- Where a boom turns on its pivot, a cross hole weakens the tube. This part strengthens each side there and passes the pivot's force into the tube.
- Boom: square steel tube, 80 × 80 × 5 mm, corners rounded to 10 mm. It ends 35 mm behind the pivot axis, which is the datum.
- A steel boss, 48 mm in diameter and 98 mm long, crosses the tube centrally and must be fixed rigidly to it.
- Bearing flanges sit against the boss's ends, so nothing may stand further out than those ends.
- Other plates begin 467 mm in front of the pivot.
- Force at the pivot: 13.5 kN across the boom with the lift stalled.
- Used outdoors; 80 a year, two to a boom.

A 48 mm hole leaves only 32 mm of an 80 mm side, and a 5 mm wall is thin for the boss's weld. A 6 mm plate of S355 on each side roughly doubles the steel there. It is laser-cut, welded on and painted with the boom.

The boss stands 9 mm out of the tube, so 6 mm of plate leaves its ends 3 mm proud for the bearing flanges. The weld must not stand up there either. The 48.2 mm hole is therefore countersunk 4 mm at 90°, and the weld lies in that groove.

At 76 mm high, the plate stops 2 mm short of the tube's top and bottom. The tube's rounded corners fall away under its edges and make room for the long welds.

It reaches 230 mm in front of the pivot. There the bare tube carries 13.5 kN × 0.23 m = 3.1 kN m, or 94 MPa. Corners of 16 mm radius avoid sharp weld ends.

The part in build123d (millimetres):

```python
"""Root doubler."""

from build123d import *

WELD_PLAY = 0.2  # between a tube and the hole that it is welded in
WELD_BEVEL = 4
OUTER_TAIL = 35
DOUBLER_T, DOUBLER_H, DOUBLER_L = 6, 76, 230
BOSS_D = 48

with BuildPart() as part:
    with BuildSketch():
        with Locations((OUTER_TAIL, 0)):
            RectangleRounded(DOUBLER_L + OUTER_TAIL, DOUBLER_H, 16, align=(Align.MAX, Align.CENTER))
    extrude(amount=DOUBLER_T)
    with Locations((0, 0, DOUBLER_T)):
        CounterSinkHole((BOSS_D + WELD_PLAY) / 2, (BOSS_D + WELD_PLAY) / 2 + WELD_BEVEL, counter_sink_angle=90)  # takes the boss's weld

result = part.part
```
